In a lead-forming die, this insert supports four packages while punches give their leads a first bend. Origin: its centre, at the strip's underside, 20 mm above a flat steel shoe. y runs across the strip.

- It sits in a hardened plate on the shoe. The next station's centre is 28 mm along the strip.
- Bodies at y ±7.5 and ±22.5 are 7.5 wide and hang 1.05 below the strip's underside.
- Leads are copper, 0.2 thick; inside bend radius 0.15.
- Punches are 10.4 long: three, 6 wide, at y 0 and ±15; two, 4.2 wide, at y ±29.1. They stop 0.4 below the origin's level. Between punch and anvil leave 0.25 on the packages' side.
- The strip's side rails, from y ±31.4 outward, stay flat and need support.
- Up to 600 N, 20 million strokes a year, no lubricant.
- 40 a year.

Twenty million dry strokes a year over a 0.15 mm edge call for tungsten carbide. It is ground from a sintered blank and wire-eroded, as the whole profile runs straight through along the strip.

The punches fix that profile. A 6 mm punch plus 0.25 a side makes three lands 6.5 wide, with ridges 8.5 wide under the packages. The two outer lands, 4.65 wide, end at the side rails. The punches stop 0.4 down with a 0.2 lead beneath, so the lands lie 0.6 below the ridges. A groove 7.8 x 1.3 in each ridge clears the body by 0.15 a side and 0.25 below. What remains are ledges 0.35 wide, rounded to 0.15, that carry the leads right beside the bend. They are thin, and will chip if a package lies askew.

The block is 12 along the strip, longer than the punches, and 66 across, so full-height ends support the side rails. Carbide takes threads badly. A heel 16 wide and 4 high is caught between plate and shoe instead, with 0.4 mm undercuts so that it seats fully.

The part in OpenSCAD (millimetres):

```openscad
// Preform anvil. z = 0 is its underside, on the shoe; the brief's origin lies at z = 20.

$fn = 96;
eps = 0.01;

WIRE_RELIEF = 0.4;
ROW_PITCH = 15;
DIE = [112, 100];
DIE_T = 20;
PREFORM_DROP = 0.6;
// radius of the ridges' upper edges; gap from anvil to punch
FORM_R = 0.15;
FORM_GAP = 0.25;
// grooves for the package bodies
RELIEF_W = 7.8;
RELIEF_H = 1.3;
PUNCH_HEAD = 4;
CROP_PUNCH = [11, 2.8];
FORM_PUNCH = [10.4, 6];
ANVIL = [12, 66];

// Evenly spaced values about a middle.
function row(count, pitch, middle = 0) =
    [for (k = [0 : count - 1]) middle + (k - (count - 1) / 2) * pitch];

// packages, and the leads between them
ROWS = row(4, ROW_PITCH);
LEAD_ROWS = row(5, ROW_PITCH);

// A rectangle extruded from z0 to z1.
module slab(size, z0, z1) {
    translate([-size[0] / 2, -size[1] / 2, z0])
        cube([size[0], size[1], z1 - z0]);
}

// Undercuts where a tool's head or heel meets its body.
module root_reliefs(section, z) {
    for (x = [-section[0] / 2, section[0] / 2])
        translate([x, 0, z])
            rotate([90, 0, 0])
                cylinder(d = WIRE_RELIEF, h = section[1] + 2 * eps, center = true);
}

module package_grooves(z0, z1) {
    for (y = ROWS)
        translate([0, y, 0])
            slab([DIE[0], RELIEF_W], z0, z1 + eps);
}

// A ridge with rounded upper edges, rooted below the land.
module ridge(edge, land) {
    hull() {
        translate([-edge, land - 1])
            square([2 * edge, 1]);
        for (side = [-1, 1])
            translate([side * (edge - FORM_R), DIE_T - FORM_R])
                circle(FORM_R);
    }
}

// Section along the anvil: y across, z up.
module anvil_profile(drop) {
    half = FORM_PUNCH[1] / 2 + FORM_GAP;
    rail = LEAD_ROWS[len(LEAD_ROWS) - 1] + CROP_PUNCH[1] / 2;
    land = DIE_T - drop;
    edge = ROW_PITCH / 2 - half;

    difference() {
        translate([-ANVIL[1] / 2, 0])
            square([ANVIL[1], DIE_T]);
        translate([-rail, land])
            square([2 * rail, drop + 1]);
    }
    for (y = ROWS)
        translate([y, 0])
            ridge(edge, land);
}

// Ridges carry the leads' shoulders; the feet are bent over their rounded edges, down onto the lands between.
module anvil(drop) {
    difference() {
        union() {
            rotate([90, 0, 90])
                linear_extrude(height = ANVIL[0], center = true)
                    anvil_profile(drop);
            // heel, caught between plate and shoe
            slab([ANVIL[0] + 4, ANVIL[1]], 0, PUNCH_HEAD);
        }
        root_reliefs(ANVIL, PUNCH_HEAD);
        package_grooves(DIE_T - RELIEF_H, DIE_T);
    }
}

anvil(PREFORM_DROP);
```
